The rear half of a robot's torso cover closes over the battery, comes off for each battery change and carries the operator's controls; 100 are made a year. From hip level and the waist axis (x forward, y left, z up), it meets the chest cover at x 0 and a shoulder cover along an arch at z 502 in the middle and 487 at the sides, clears an 80 mm circle round each shoulder axis at z 457 and a 122 mm waist ring up to z 194, and leaves room for battery leads back to x −86 near z 423. It is held at x/z −30/255 and −45/390 on both sides by M3 screws in 7.6 mm metal cups, square to the surface, that stand on brackets 3.5 mm below it, and it must hold an emergency stop (22 mm bush, 26 mm high), a power button and a charging socket (16 mm each) and a 40 mm exhaust fan.

This is a wide, shallow shell, which suits moulding: PC-ABS, 2.5 mm thick, from an aluminium tool that pays even at 100 a year, because so large a piece would fill much of a powder printer.

The tool opens to the rear. The flanks are widest at x 0 and leave it with 1.5° of draft. The four screws are square to the flanks and so lie across the pull. Their 8 mm holes are drilled in a jig after moulding. As the cups stand on the brackets, the cover needs no inner ears, and no screw squeezes the plastic.

The controls sit in a flat recess of 120 × 50 mm at x −88. The back is about 102 mm behind the axis there, so the recess is 14 mm deep. It protects the power button and socket, which stand only 2 and 4 mm high where it is about 9 and 15 mm deep. The stop button sets the floor's place, as it must work under a palm. The recess's lower rim lies at x −107 and the back below that at x −108. With the floor at x −80, the 26 mm button would end at x −106, and a flat hand pushed straight forward would meet the cover first. From x −88 it reaches x −114, 6 mm past the rest of the back, which is more than the 4 mm or so that such a button travels. A floor at x −80 would also put the recess's lower inner edge up to 4 mm in the way of the battery leads, where they bend up and forward; at x −85.5 and z 433.5 the edge clears them. Five slots beside the stop button let out the fan's air.

The lower edge rises 5° toward the rear and stays clear of the turning waist.

The model, in CadQuery:

```python
"""Back cover."""

import math
import cadquery as cq

SHOULDER_Z = 457

WALL, SEAM = 2.5, 0.15  # SEAM: half the gap between two covers
DRAFT, SEAM_DRAFT = (math.tan(math.radians(angle)) for angle in (0.6, 1.5))  # moulded covers: ears and rims, flanks at the parting
LIMITER = (3.2, 4.5)  # a metal sleeve in each of the fan's four screw holes takes the screw's force
CUP = 7.6
CUP_FLANGE = (9.6, 0.5)
CUP_GRIP = 3.5
CUP_HOLE, CUP_TOP = CUP + 0.4, CUP_GRIP + CUP_FLANGE[1]


def blended(z, points, blend, sharp=()):
    """Arcs through a ring of corners and middles; each corner that isn't sharp is blended."""
    count = len(points) // 2
    arcs = [cq.Edge.makeThreePointArc(*[cq.Vector(*points[(2 * k + i) % len(points)], z) for i in range(3)]) for k in range(count)]
    ends = []
    for k, arc in enumerate(arcs):
        start = (k not in sharp) * blend / arc.Length()
        stop = 1 - (k + 1 not in sharp) * blend / arc.Length()
        ends.append([(arc.positionAt(t), arc.tangentAt(t)) for t in (start, 0.5, stop)])
    edges = []
    for k, (side, following) in enumerate(zip(ends, ends[1:] + ends[:1]), 1):
        (p, out), (q, on) = side[2], following[0]
        edges.append(cq.Edge.makeThreePointArc(*[point for point, _ in side]))
        if k not in sharp:
            edges.append(cq.Edge.makeBezier([p, p + out * (blend * 0.6), q - on * (blend * 0.6), q]))
    return cq.Wire.assembleEdges(edges)


def flank_arc(half, x, y):
    """A flank's arc from its widest point, at x = 0, which it leaves with draft."""
    return cq.Edge.makeTangentArc(cq.Vector(0, half, 0), cq.Vector(math.copysign(1, x), -SEAM_DRAFT, 0), cq.Vector(x, y, 0))


def creased(z, front, front_x, front_y, half, back_x, back_y, back, blend):
    """A section of crowned sides that meet in blended creases at (front_x, front_y) and (back_x, back_y), with flanks that are widest at x = 0, and leave it with draft."""
    ahead, behind = (flank_arc(half, x, y).positionAt(0.5) for x, y in ((front_x, front_y), (back_x, back_y)))
    flank = [(front_x, front_y), (ahead.x, ahead.y), (0, half), (behind.x, behind.y), (back_x, back_y)]
    return blended(z, [(front_x, -front_y), (front, 0), *flank, (back, 0), *[(x, -y) for x, y in flank[:0:-1]]], blend, (2, 5))


INWARD = (0, -1, -0.9, -0.9, -1, 0.9, -0.9, 1, -0.3)


def even(rows, count):
    """Rows at even steps, on curves that pass through the given ones and never overshoot them."""
    steps = [math.hypot(b[0] - a[0], max(abs(v - u) for u, v in zip(a[1:5], b[1:5]))) for a, b in zip(rows, rows[1:])]
    rates = [[(v - u) / h for u, v in zip(a, b)] for a, b, h in zip(rows, rows[1:], steps)]
    slopes = [rates[0], *([2 * p * q / (p + q) if p * q > 0 else 0 for p, q in zip(a, b)] for a, b in zip(rates, rates[1:])), rates[-1]]
    run, out = [sum(steps[:k]) for k in range(len(steps) + 1)], []
    for i in range(count):
        s = run[-1] * i / (count - 1)
        k = min(sum(r <= s for r in run) - 1, len(steps) - 1)
        t, h = (s - run[k]) / steps[k], steps[k]
        out.append([(1 + 2 * t) * (1 - t) ** 2 * a + t * (1 - t) ** 2 * h * p + t * t * (3 - 2 * t) * b + t * t * (t - 1) * h * q for a, b, p, q in zip(rows[k], rows[k + 1], slopes[k], slopes[k + 1])])
    return out


def skin(rows, wall=0.0, count=28):
    """A smooth solid through rows that rise in z. With wall: the room inside it, which runs out past both ends."""
    rows = even(rows, count)
    if wall:
        first, last = rows[0][0] + wall, rows[-1][0] - wall
        inset = []
        for k, row in enumerate(rows):
            a, b = rows[max(k - 1, 0)], rows[min(k + 1, len(rows) - 1)]
            lean = [(q - p) / (b[0] - a[0]) for p, q in zip(a, b)]
            sink = sum(-s * w / math.hypot(1, s) for s, w in zip(lean[1:4], INWARD[1:4])) / 3  # a sloping wall's inside lies along its normal
            inset.append([row[0] + wall * sink, *(v + w * wall * (math.hypot(1, s) - abs(s * sink)) for v, w, s in zip(row[1:], INWARD[1:], lean[1:]))])
        rows = inset
        for end, inner, reach in ((0, 1, first - wall - 1), (-1, -2, last + wall + 1)):
            t = (reach - rows[end][0]) / (rows[end][0] - rows[inner][0])
            rows[end] = [u + (u - v) * t for u, v in zip(rows[end], rows[inner])]
    return cq.Workplane(obj=cq.Solid.makeLoft([creased(*row) for row in rows]))


TORSO_ROWS = ((176, 84, 80, 53, 82, -60, 58, -69, 6), (260, 99, 94, 70, 91, -73, 70, -83, 6), (340, 112, 106, 88, 102, -90, 85, -101, 6), (385, 118, 110, 99, 114, -95, 95, -108, 6),
              (425, 117, 107, 107, 127, -95, 103, -108, 6), (465, 104, 95, 111, 132, -89, 110, -101, 6), (492, 89, 78, 107, 132, -80, 112, -91, 7), (510, 75, 63, 96, 124, -69, 104, -80, 9),
              (525, 62, 50, 70, 95, -53, 78, -64, 10), (540, 49, 36, 43, 59, -36, 44, -48, 9), (551, 41, 29, 29, 41, -29, 29, -41, 8), (558, 38, 26.9, 26.9, 38, -26.9, 26.9, -38, 8))
TORSO_HEM = 191
HEM_SLOPE = 5
YOKE_SEAM = 502
YOKE_DROP = 15
ARMHOLE = 80
FLANK_SCREWS = [(-30, 255), (-45, 390)]
FAN_HOLES = {60: 50, 40: 32}
PANEL_X, PANEL_Z, PANEL_HALF = -88, 461, (60, 25)  # service panel in the back; so far back that a palm can push the stop button home, and the battery leads pass
PANEL = cq.Plane(origin=(PANEL_X, 0, PANEL_Z), xDir=(0, -1, 0), normal=(-1, 0, 0))
PANEL_PARTS = {"Stop button": ((6, 0), 22), "Power button": ((42, 12), 16), "Charging socket": ((42, -12), 16)}  # place, thread
EXHAUST = (-36, 0)


def under_yoke(gap):
    """All that lies under the yoke's seam, which arches over the chest and falls away from the flanks' seam by its draft."""
    top, low = YOKE_SEAM + gap, YOKE_SEAM + gap - YOKE_DROP
    seam = [(-150, low + 8), (-108, low), (-55, top - 5), (0, top), (55, top - 5), (108, low), (150, low + 8)]
    sections = [
        cq.Workplane("YZ", origin=(x, 0, -abs(x) * DRAFT)).spline(seam).lineTo(150, 100).lineTo(-150, 100).close().val()
        for x in (-150, 0, 150)
    ]
    return cq.Workplane(obj=cq.Solid.makeLoft(sections, ruled=True))


def flank_seats():
    """Where the screw cups of the back stand: square to the flank, a cup's grip under its outside."""
    rows, seats = even(TORSO_ROWS, 2000), []

    def flank(x, z):
        k = sum(row[0] <= z for row in rows)
        t = (z - rows[k - 1][0]) / (rows[k][0] - rows[k - 1][0])
        _, _, _, _, half, back_x, back_y, *_ = (a + t * (b - a) for a, b in zip(rows[k - 1], rows[k]))
        arc = flank_arc(half, back_x, back_y)
        centre = arc.arcCenter()
        return cq.Vector(x, centre.y + math.sqrt(arc.radius() ** 2 - (x - centre.x) ** 2), z)

    for x, z in FLANK_SCREWS:
        out = (flank(x, z + 3) - flank(x, z - 3)).cross(flank(x + 3, z) - flank(x - 3, z)).normalized()
        foot = flank(x, z) - out * CUP_GRIP
        seats += [cq.Plane(origin=(foot.x, s * foot.y, foot.z), normal=(out.x, s * out.y, out.z)) for s in (1, -1)]
    return seats


def tray(grow):
    """The recess for the service panel."""
    a, b = (half + grow for half in PANEL_HALF)
    face = cq.Sketch().rect(2 * a, 2 * b).vertices().fillet(4 + grow)
    return cq.Workplane(PANEL).workplane(offset=-grow).placeSketch(face).extrude(40, taper=-1.5)


# The outside of the back
fall = 130 * math.tan(math.radians(HEM_SLOPE))
below_hem = [(-130, TORSO_HEM + fall), (130, TORSO_HEM - fall), (130, 150), (-130, 150)]
body = (
    skin(TORSO_ROWS)
    .intersect(under_yoke(-SEAM))
    .cut(cq.Workplane("XZ").polyline(below_hem).close().extrude(160, both=True))
    .cut(tray(0))
)

# Openings in the service panel
inside = cq.Workplane(PANEL).workplane(offset=-WALL - 1)
for point, thread in PANEL_PARTS.values():
    body = body.cut(inside.pushPoints([point]).circle((thread + 0.4) / 2).extrude(WALL + 2))
body = body.cut(inside.center(*EXHAUST).rarray(FAN_HOLES[40], FAN_HOLES[40], 2, 2).circle(LIMITER[1] / 2).extrude(WALL + 2))
for k in range(-2, 3):
    body = body.cut(inside.center(EXHAUST[0], 5.5 * k).slot2D(30 - 4 * abs(k) + 3.5, 3.5).extrude(WALL + 2))

# The room in it
room = (
    skin(TORSO_ROWS, WALL)
    .union(cq.Workplane("XZ").center(0, SHOULDER_Z).circle(ARMHOLE / 2).extrude(160, both=True))
    .cut(tray(WALL))
)

# Parted from the chest at x = 0
chest_side = cq.Workplane("XY", origin=(-SEAM, 0, -600)).box(300 + SEAM, 600, 1400, centered=(False, True, False))
cover = body.cut(room).cut(chest_side)

for plane in flank_seats():
    cover = cover.cut(cq.Workplane(plane).workplane(offset=-1).circle(CUP_HOLE / 2).extrude(CUP_TOP + 2))

result = cover
```
